Needed: 2,000 a year of the cover that closes the front half of a robot's base, from a skirt 36 mm above the floor to a laser's viewing groove that starts at 205 mm. Heights are from the floor, other sizes from the robot's middle. The body's plan is 420 × 490 mm with 70 mm corners, and a matching rear cover meets this one at mid-length. Two brackets offer screw holes at ±58 mm, 70 and 150 high, on faces 230 mm forward. Light boards are held at ±98 and ±158 mm, 141 high, 222 mm forward, and shine through strips that must show from front and side. A stop button for a standard 22 mm hole, 26 mm tall, sits 143 mm high and mustn't project; two 12 mm rangers look out at ±14 mm, 185 high. Guests and trolleys knock it indoors.

Rounded corners, many bosses and a visible face call for an injection moulding, here in ABS with 3 mm walls. It leaves its mould forward, so the sides and the top lean 0.6 degrees.

The button decides the front. A well 26 mm deep and about 54 mm across at its mouth sinks the head flush, with about 7 mm free round it. Its wall leans 6.5 degrees, and its floor has the 22.3 mm hole.

The light windows, 16 mm high, run from 80 to 203 mm off centre, and so round the corners. They widen inward so that they too release forward.

The brackets and light boards are held on blind bosses for tapping screws, 6.4 mm across at their ends. Those for the brackets are 12 mm long; those for the light boards reach further in. No screw shows outside.

A rim turns in at the top, 45 mm wide in front and narrowing along the sides to about 35 mm at the rear cover, and stiffens the open shell, while the middle stays open for the structure that carries the tower.

The part in CadQuery (millimetres):

```python
"""Front cover."""

import math
import cadquery as cq

WIDTH, DEPTH, CORNER = 420, 490, 70
CORNER_Y = DEPTH / 2 - CORNER
WALL = 3  # of all mouldings
DRAFT, LONG_DRAFT = 1, 0.6  # degrees; the lesser on long faces
COVE = WALL / 2
SHUT_OFF = 4  # degrees; the lean of an edge along which the halves of a mould shut on each other
SEAM = 0.3  # half the gap between two covers
BASE_FOOT, BASE_TOP, BASE_EDGE, BASE_RIM = 36, 205, 7, 45
TRIM_FOOT = 227
TRIM_TOP = 250
STOP_Z, STOP_WELL, STOP_SUNK, STOP_HOLE = 143, 54, 26, 22.3
SONAR_X, SONAR_Z, SONAR_D = 14, 185, 12
LIGHT_Z, LIGHT_H, LIGHT_FROM, LIGHT_TO = 160, 16, 80, 203
BRACKET_X, BRACKET_Z, BRACKET_BOSS = 58, (70, 150), 12
BRACKET_Y = DEPTH / 2 - WALL - BRACKET_BOSS
LIGHT_BOARD_X = 128
LIGHT_BOARD_Y = 222
LIGHT_BOARD_Z = 152
LIGHT_BOARD_HOLES = [(-30, -11), (30, -11)]
RIGHT = (1, 0, 0)
REAR = (0, 1, 0)
FRONT = (0, -1, 0)
SIDES = (1, -1)


def tan(degrees):
    return math.tan(math.radians(degrees))


def mirrored(*points):
    return [(s * x, y) for x, y in points for s in SIDES]


def facing(y, way=FRONT):
    """An upright plane across the robot, with z upward in it."""
    return cq.Workplane(cq.Plane((0, y, 0), (-way[1], 0, 0), way))


def sloped(y, z, degrees):
    """A plane that rises toward the rear."""
    return cq.Workplane(cq.Plane((0, y, z), RIGHT, (0, -tan(degrees), 1)))


def pins(plane, points, d, length, taper=DRAFT):
    """Round bosses or cores, d across on the plane, that widen behind it."""
    pin = cq.Solid.makeCone(
        d / 2, d / 2 + length * tan(taper), length, cq.Vector(0, 0, 0), cq.Vector(0, 0, -1)
    )
    return plane.pushPoints(points).eachpoint(lambda loc: pin.moved(loc), True)


def cover_block(inset, height, draft=LONG_DRAFT):
    corners = [(WIDTH / 2 - inset + (y + CORNER_Y) * tan(draft), y) for y in (inset - DEPTH / 2, 10)]
    return (
        cq.Workplane("XY")
        .polyline(corners + [(-x, y) for x, y in corners[::-1]])
        .close()
        .extrude(height)
        .edges("|Z")
        .edges("<Y")
        .fillet(CORNER - inset)
    )


def cover_body(inset):
    """The front half of the base as a solid, drafted to leave its mould toward the front."""
    above = sloped(-DEPTH / 2, BASE_TOP - inset, LONG_DRAFT).rect(2 * WIDTH, 2 * DEPTH).extrude(100)
    return (
        cover_block(inset, TRIM_FOOT)
        .cut(above)
        .faces(">Z")
        .edges("not >Y")
        .fillet(BASE_EDGE - inset)
    )


def cover_opening():
    """What a base cover's rim leaves open under the tower"""
    return cover_block(BASE_RIM, TRIM_TOP, SHUT_OFF)


def light_slot(side, grow):
    """The window of a light strip, which widens toward the inside."""
    deep = 56
    grow += deep * tan(DRAFT)
    return (
        facing(deep - 1 - DEPTH / 2)
        .center(side * (LIGHT_FROM + LIGHT_TO) / 2, LIGHT_Z)
        .slot2D(LIGHT_TO - LIGHT_FROM + 2 * grow, LIGHT_H + 2 * grow)
        .extrude(deep, taper=DRAFT)
    )


def stop_well(grow=0):
    """The well in which the stop button lies sunk."""
    well = pins(facing(STOP_SUNK + grow - DEPTH / 2, REAR), [(0, STOP_Z)], STOP_WELL - 6 + 2 * grow, STOP_SUNK + 1, 6.5)
    return well.faces(">Y").edges().fillet(COVE + grow)


def base_cover():
    cover = (
        cover_body(0)
        .cut(cover_body(WALL))
        .cut(cover_opening())
        # the two covers meet at the middle of each side
        .cut(facing(-SEAM, REAR).rect(2 * WIDTH, 2 * TRIM_TOP).extrude(DEPTH))
        .cut(sloped(-DEPTH / 2, BASE_FOOT, LONG_DRAFT).rect(2 * WIDTH, 2 * DEPTH).extrude(-100))
    )
    for side in SIDES:
        cover = cover.cut(light_slot(side, 0))
    brackets = mirrored(*[(BRACKET_X, z) for z in BRACKET_Z])
    boards = mirrored(*[(LIGHT_BOARD_X + x, LIGHT_BOARD_Z + z) for x, z in LIGHT_BOARD_HOLES])
    for y, points in ((BRACKET_Y, brackets), (LIGHT_BOARD_Y, boards)):  # bosses for tapping screws
        bosses = pins(facing(-y, REAR), points, 6.4, DEPTH / 2 - y, 0.5)
        cores = pins(facing(-DEPTH / 2), points, 2.45, DEPTH / 2 - y, 0.5)
        cover = cover.union(cover_body(WALL / 2).intersect(bosses))
        cover = cover.cut(cover_body(WALL - 0.5).intersect(cores))
    return cover


cover = (
    base_cover()
    .union(stop_well(WALL))
    .edges(cq.selectors.NearestToPointSelector((0, WALL - DEPTH / 2, STOP_Z)))  # where the well meets the wall
    .fillet(COVE)
    .cut(stop_well())
    .cut(facing(0).center(0, STOP_Z).circle(STOP_HOLE / 2).extrude(DEPTH))  # standard 22 mm panel hole
    .cut(facing(0).pushPoints(mirrored((SONAR_X, SONAR_Z))).circle(SONAR_D / 2).extrude(DEPTH))
)

result = cover
```
